A clear pane closes the dirty-water tank of a cleaning robot. This part holds the pane on the tank's neck and seals round it.

Interfaces, all of them slot-shaped with the centres of their round ends 106 mm apart:
- neck: 128 mm wide outside, 108 mm wide opening, 21 mm above the plate round it, its outer top edge rounded to a radius of 7 mm;
- pane: 124 mm wide, 6 mm thick, lying on the neck.

The tank works under a vacuum of up to 10 kPa, which presses the pane down. Cleaners lift the pane off every day to rinse the tank, and want to see the water through it with the hatch shut. Dirty water and detergent. Yearly need: 1,000.

The vacuum already presses the pane onto the neck, so this part has only to keep it in place and close the joint. A moulded rubber frame, stretched over the neck, needs no catches or hinges that could clog with dirt. EPDM stands the detergent.

The skirt is 21 mm deep: 6 mm for the pane's edge and 15 mm down the neck. The first 7 mm of these pass the neck's rounded edge, which helps the rubber on; the 8 mm below grip the neck at its full width. Its bore is 125.6 mm wide at the mouth, 2.4 mm less than the neck, so it has to stretch to go on.

A 3 mm lip turns inward over the pane and leaves a window 98 mm wide. It covers 13 mm of the pane's edge, enough to bond the two together, so that they come off as one hatch and neither gets lost.

A tab on one long side stands out 14 mm at the skirt's foot. A pull there peels the rubber off the neck and lets the air in.

The model, in CadQuery:

```python
"""Hatch rim."""

import cadquery as cq

HATCH_W = 128
HATCH_SPAN = 106
PANE_T = 6
CAP_SKIRT = 15
CAP_STRETCH = 2.4


def cup(r, z0, z1, draft):
    """An obround block of end radius r at z0, which narrows toward z1 by draft degrees."""
    return (
        cq.Workplane("XY", origin=(0, 0, z0))
        .slot2D(HATCH_SPAN + 2 * r, 2 * r)
        .extrude(z1 - z0, taper=draft)
    )


def cap_form(width, depth, opening):
    """A rubber cap with a tab, which is stretched over a neck."""
    tab = (
        cq.Workplane("XY", origin=(0, -width / 2 - 6, -depth))
        .placeSketch(cq.Sketch().rect(30, 22).vertices().fillet(6))
        .extrude(3, taper=1)
    )
    return (
        cup(width / 2 + 3, -depth, 3, 1)
        .union(tab)
        .cut(cup(opening / 2, -1, 4, 0))
        .cut(cup((width - CAP_STRETCH) / 2, -depth - 1, 0, 0.6))
    )


result = cap_form(HATCH_W, CAP_SKIRT + PANE_T, HATCH_W - 30)
```
